Each of the three legs of a rolling stand plugs into a socket under the stand's flange, and comes out by hand for transport. Design that socket. At 300 stands, that is 900 a year.

The leg is a 22 mm square tube at 29° from the vertical. Its centre line meets the flange's underside 45 mm from the stand's axis, and its end bears on the flange there. The flange is a steel disc, 138 mm across and 9.5 mm thick. A clamp knob works through a threaded boss with a 10.9 mm spigot, on the side facing up and outward.

The worst load is half the machine's weight on one leg: 128 N upward, up to 472 mm from the stand's axis. The leg is 820 mm long and should not wobble noticeably. Expect knocks, dust and careless handling.

Since the leg's end bears on the flange, the socket only has to hold it against bending. At the flange that is 128 N × 427 mm = 55 N m.

I use 26 mm square S235 tube with a 1.5 mm wall. Its 23 mm inside leaves the leg 0.5 mm a side, which still goes together with paint on the leg. The stress is about 50 MPa at the root; toward the open end the leg itself carries more of the bending.

The length of 150 mm limits the rocking. 1 mm of total play over 150 mm lets the foot move about 5 mm each way before the knob is tightened, and the knob then takes up the rest. The hole for the boss is 11 mm, 114 mm down the centre line, near the open end.

The tube is sawn at 29° at the top, so that it sits flat on the flange for welding, and square at the bottom. Two saw cuts and one drilled hole make all 900 alike.

CAD program (build123d, mm):

```python
"""Socket. The origin is where the leg's centre line meets the flange's underside; +z runs down the leg, and +x faces up and outward."""

from math import radians, tan
from build123d import *

SOCKET_TUBE = (26, 26, 1.5, 2.5)
LEG_SPLAY = 29
SOCKET_L, SOCKET_KNOB_AT = 150, 114  # all three sockets are alike
BOSS_HOLE = 11


def sawn(tube, length, start=0, end=0):
    """A rectangular tube along z, with its ends mitred across x."""
    width, depth, wall, corner = tube
    with BuildPart() as part:
        with BuildSketch(Plane.XY.offset(-width)):
            RectangleRounded(width, depth, corner)
            RectangleRounded(width - 2 * wall, depth - 2 * wall, corner - wall, mode=Mode.SUBTRACT)
        extrude(amount=length + 2 * width)
        split(bisect_by=Plane((0, 0, 0), z_dir=(-tan(radians(start)), 0, 1)), keep=Keep.TOP)
        split(bisect_by=Plane((0, 0, length), z_dir=(-tan(radians(end)), 0, 1)), keep=Keep.BOTTOM)
    return part.part


with BuildPart() as part:
    add(sawn(SOCKET_TUBE, SOCKET_L, start=LEG_SPLAY))
    with Locations(Plane((SOCKET_TUBE[0] / 2, 0, SOCKET_KNOB_AT), z_dir=(1, 0, 0))):
        Hole(BOSS_HOLE / 2, 3 * SOCKET_TUBE[2])

result = part.part
```
